- Large gear of the first stage that turns a robot arm on its base.
- Driven by a pinion of 22 teeth, module 3, 20° pressure angle, 28 mm wide, at 181.5 mm centre distance.
- Sits on the input of a hollow reducer: a register 115.96 mm across and 10 mm high above a flat face of 158 mm, with eight M8 threads on a 140 mm circle.
- The pinion's teeth reach from 1 mm below that face to 27 mm above it.
- Room: 34 mm above that face, 222 mm in radius.
- Up to 200 N m and 1,170 rpm, running in oil.
- The shop can hob teeth but not grind them; an outside grinder can finish the flanks.
- Quantity: 1,000 a year.

The centre distance fixes the tooth count: 2 × 181.5 / 3 − 22 = 99. At 1,170 rpm the teeth pass at 18 m/s, which calls for hard, accurate flanks. The gear is turned and hobbed in 16MnCr5, then case-hardened. Bore and face are ground first, and the outside grinder holds the gear on them to finish the teeth.

At 200 N m the tooth force is 200 / 0.1485 = 1.35 kN, carried on a 26 mm face. The pinion is 2 mm wider, so the full face stays in mesh.

The 116 mm bore centres on the register, and eight M8 screws clamp the gear. Their heads sit in pockets 9 mm deep and stay below the top face, which keeps them clear of the housing's roof. Eight 50 mm holes between hub and rim let oil through and take off 3.2 kg of turning mass.

The model, in CadQuery:

```python
"""Centre gear."""

import math
import cadquery as cq


def polar(radius, angle):
    return radius * math.cos(math.radians(angle)), radius * math.sin(math.radians(angle))


def ring(circle, count, start=0.5):
    """Points on a bolt circle; start is in steps."""
    return [polar(circle / 2, 360 * (k + start) / count) for k in range(count)]


A1_MODULE = 3
GEAR_TEETH = 99
GEAR_W = 26
GEAR_BOLTS, BACKLASH = ring(140, 8), 0.05
BORE = 116
EDGE = 0.5


def half_tooth(module, teeth, radius, backlash):
    """Half the angle that a 20 degree involute tooth takes up at a radius."""
    involute = lambda a: math.tan(a) - a
    pitch = module * teeth / 2
    base = pitch * math.cos(math.radians(20))
    return (math.pi * module / 2 - backlash) / (2 * pitch) + involute(math.radians(20)) - involute(math.acos(min(base / radius, 1)))


def toothed(module, teeth, backlash, heights):
    """Points round a gear, with a tooth on +x; heights: in modules above the pitch circle."""
    flank = [(r, math.degrees(half_tooth(module, teeth, r, backlash))) for r in (module * (teeth / 2 + h) for h in heights)]
    return [polar(r, 360 * k / teeth + a) for k in range(teeth) for r, a in [(r, -a) for r, a in flank] + flank[::-1]]


# The blank's outside is two 45 degree cones, which chamfer the ends of the teeth
rim = A1_MODULE * (GEAR_TEETH + 2) / 2 - EDGE
bore = BORE / 2
blank = (
    cq.Workplane("XZ")
    .polyline([
        (bore + EDGE, 0),
        (rim, 0),
        (rim + GEAR_W / 2, GEAR_W / 2),
        (rim, GEAR_W),
        (bore + EDGE, GEAR_W),
        (bore, GEAR_W - EDGE),
        (bore, EDGE),
    ])
    .close()
    .revolve(360, (0, 0, 0), (0, 1, 0))
)

gear = (
    cq.Workplane("XY")
    .polyline(toothed(A1_MODULE, GEAR_TEETH, BACKLASH, (-1.25, 0.1, 1)))
    .close()
    .extrude(GEAR_W)
    .intersect(blank)
)

# Screws with their head seats, then the oil holes
gear = gear.faces(">Z").workplane(origin=(0, 0, GEAR_W)).pushPoints(GEAR_BOLTS).cboreHole(9, 14.5, 9)
gear = gear.faces(">Z").workplane(origin=(0, 0, GEAR_W)).pushPoints(ring(214, 8, 0)).hole(50)

result = gear
```
